This is the largest blade of a non-locking pocket knife, for food and whittling, 50,000 a year. It turns on a 2.5 mm pin, the datum, between plates 1.85 mm apart. When shut, a spring's face lies 3.8 mm from the pin on the cutting side, as far as 11.5 mm along the blade; it may be lifted 1.2 mm and must never touch the edge. Open at 177 degrees, the blade stops on the spring's end, which lies 4.5 mm past the pin and spans 3.8 to 10.4 mm on the spine side. The handle has 80 mm of free length and covers the shut blade to about 6 mm on the spine side. The edge must be 55 to 76 mm long, and take 100 N at the point.

Food and damp call for stainless, and 420 at 54 HRC takes an edge and blanks well. The blade is blanked, nicked, hardened, ground to 1.8 mm for 0.05 mm of side play, and blackened.

The tang is square, 3.8 mm from pin to flat, so the spring holds it shut and open. The 1.2 mm heel radius limits the spring's lift to 1.1 mm. A kick 11 mm long rests on the spring and keeps the edge 1.5 mm clear. The shoulder at 4.5 mm meets the spring's end.

The point lies 76 mm out, within the 80 mm, and leaves about 62 mm of edge. Flat bevels of 5 degrees a side end 0.4 mm thick, honed at 20 degrees. With 100 N at the point, the section where they start sees about 340 MPa, far below yield.

The spine stands about 5 mm out of the handle, with the nail nick 36 mm from the pin.

The part in FreeCAD (millimetres):

```python
"""Main blade."""

from math import atan2, cos, radians, sin, tan
import FreeCAD as App
import Part
from FreeCAD import Vector

TOOL_T = 1.8
HOLE_D = 2.6
TANG, HEEL_R, SHOULDER, KICK = 3.8, 1.2, 4.5, 11
END_TANG = [(KICK, -TANG, 1), (-TANG, -TANG, HEEL_R), (-TANG, TANG, HEEL_R), (SHOULDER, TANG, 0.4)]
EDGE = -2.3  # the cutting edges lie this far from the pivot, clear of the springs
RICASSO = (KICK + 1.5, EDGE, 1)
PLUNGE = KICK + 3  # where the bevels start
LAND = 0.01  # half the width of a honed edge
BELLY, MAIN_POINT = (62, EDGE, 45), (76, 4.5, 0.3)
MAIN_BLADE = END_TANG + [(SHOULDER, 8.6, 0.8), (41.7, 10.9, 200), (64.5, 11.3, 20), MAIN_POINT, BELLY, RICASSO]
BLADE_ANGLE, HONE_ANGLE, HONE_AT = 5, 20, 0.2  # each side; the flat grind ends HONE_AT from the middle
NICK_D, NICK_W, NICK_DEPTH, NICK_LEAN = 25, 3, 0.75, 20
MAIN_NICK = (36, 9.2)


def both_sides(z, angle):
    return [(z, angle), (-z, -angle)]


MAIN_BEVELS = both_sides(HONE_AT, BLADE_ANGLE) + both_sides(LAND, HONE_ANGLE)


def rounding(before, corner, after):
    """The arc that rounds a corner between its two neighbours."""
    x, y, radius = corner
    point = Vector(x, y, 0)
    back = Vector(before[0] - x, before[1] - y, 0).normalize()
    ahead = Vector(after[0] - x, after[1] - y, 0).normalize()
    half = back.getAngle(ahead) / 2
    run = radius / tan(half)
    middle = (back + ahead).normalize() * (radius / sin(half) - radius)
    return Part.Arc(point + back * run, point + middle, point + ahead * run)


def outline(corners):
    """A face inside rounded corners."""
    neighbours = zip(corners[-1:] + corners[:-1], corners, corners[1:] + corners[:1])
    arcs = [rounding(*three) for three in neighbours]
    edges = []
    for arc, following in zip(arcs, arcs[1:] + arcs[:1]):
        edges.append(arc.toShape())
        edges.append(Part.LineSegment(arc.EndPoint, following.StartPoint).toShape())
    return Part.Face(Part.Wire(edges))


def edge_path(by=4):
    """The cutting edge, rounded at the belly and run out beyond the point."""
    rise = atan2(MAIN_POINT[1] - BELLY[1], MAIN_POINT[0] - BELLY[0])
    arc = rounding((PLUNGE, EDGE), BELLY, MAIN_POINT)
    end = Vector(MAIN_POINT[0] + by * cos(rise), MAIN_POINT[1] + by * sin(rise), 0)
    return Part.Wire([
        Part.LineSegment(Vector(PLUNGE, EDGE, 0), arc.StartPoint).toShape(),
        arc.toShape(),
        Part.LineSegment(arc.EndPoint, end).toShape(),
    ])


def bevel(z, angle):
    """What the wheel takes off left of the edge, rising from z; a negative angle grinds the underside."""
    top = (TOOL_T / 2 + 0.1) * (1 if angle > 0 else -1)
    slope = tan(radians(angle))
    corners = [(-0.1, z - 0.1 * slope), ((top - z) / slope, top), (-0.1, top)]
    points = [Vector(PLUNGE, EDGE + across, height) for across, height in corners]
    profile = Part.makePolygon(points + points[:1])
    return edge_path().makePipeShell([profile], True, False)


# A pierced blank, centred on z = 0
tool = outline(MAIN_BLADE).extrude(Vector(0, 0, TOOL_T)).translated(Vector(0, 0, -TOOL_T / 2))
tool = tool.cut(Part.makeCylinder(HOLE_D / 2, TOOL_T + 2, Vector(0, 0, -TOOL_T / 2 - 1)))

for z, angle in MAIN_BEVELS:
    tool = tool.cut(bevel(z, angle))

# The cutter's face leaves the ledge, with z along its arbor
nick = Part.makeCylinder(NICK_D / 2, NICK_W, Vector(0, NICK_D / 2, 0))
nick.Placement = App.Placement(
    Vector(MAIN_NICK[0], MAIN_NICK[1], TOOL_T / 2 - NICK_DEPTH),
    App.Rotation(Vector(1, 0, 0), 90 - NICK_LEAN),
)

result = tool.cut(nick).removeSplitter()
Part.show(result)
```
